A thumbscrew clamps the scriber of a height gauge inside a steel sleeve. The shoe goes between the screw's tip and the ground face below it.

- That face is the hardened scriber shank or the jaw, 6.35 mm wide. Both are measuring seats in the other clamping position, so the turning screw must not mark them.
- Heights count from that face. The sleeve's slot is 6.5 mm wide and runs through its full 19 mm length, with its roof at 1.8 mm. The sleeve's flat top is at 6.8 mm.
- The screw is M4 with a 3 mm tip, in the middle of the sleeve, and presses with up to 630 N. Its head stays at least 5 mm above the sleeve's top when clamped.
- The shoe must stay with the sleeve when screw and scriber are out.
- Oil and fine chips are present.
- 4,000 a year.

A turning steel tip would score a face that later has to seat the scriber. A strip that cannot turn takes the rubbing instead. Phosphor bronze is softer than the hardened shank, does not rust and bends without cracking.

The strip is 0.3 mm thick, which leaves 1.5 mm under the slot's roof for sliding the scriber in. It is 5.5 mm wide, 0.5 mm clear of the slot on each side. Under the screw's tip the pressure is 630/(π × 3²/4) = 89 MPa, which the bronze bears.

To keep it captive, both ends rise outside the sleeve and fold inward over its top by 2 mm. They stand 0.35 mm off the sleeve's ends and 0.3 mm above its top, so the hooks never take the clamping force. The strip is lasered and bent to a U, and the last folds are made once it is in the sleeve. Inner bend radii are 0.6 mm, twice the thickness.

CAD program (CadQuery, mm):

```python
"""Clamp shoe. Z = 0 is the middle of the strip's thickness under the screw, 0.15 mm above the face that it presses on."""

import cadquery as cq

SHANK_H = 12.7
JAW_H = 12
SLEEVE_W = 19
SLEEVE_H = 34
SLEEVE_FLOOR = 2.5
LEAF_T = 0.3
SHOE_W = 5.5
SHOE_X, SHOE_H = SLEEVE_W / 2 + 0.5, SLEEVE_H - SLEEVE_FLOOR - JAW_H - SHANK_H + 0.3
SHOE_LIP = 2.5

# a bent strip, with inner radii of twice its thickness
inside = (
    cq.Workplane("XY", origin=(0, 0, SHOE_H / 2))
    .box(2 * SHOE_X - LEAF_T, SHOE_W, SHOE_H - LEAF_T)
    .edges("|Y")
    .fillet(2 * LEAF_T)
)

# the gap between the two lips
opening = cq.Workplane("XY", origin=(0, 0, SHOE_H)).box(
    2 * (SHOE_X - SHOE_LIP), SHOE_W, 2 * LEAF_T
)

shoe = (
    cq.Workplane("XY", origin=(0, 0, SHOE_H / 2))
    .box(2 * SHOE_X + LEAF_T, SHOE_W, SHOE_H + LEAF_T)
    .edges("|Y")
    .fillet(3 * LEAF_T)
    .cut(inside)
    .cut(opening)
)

result = shoe
```
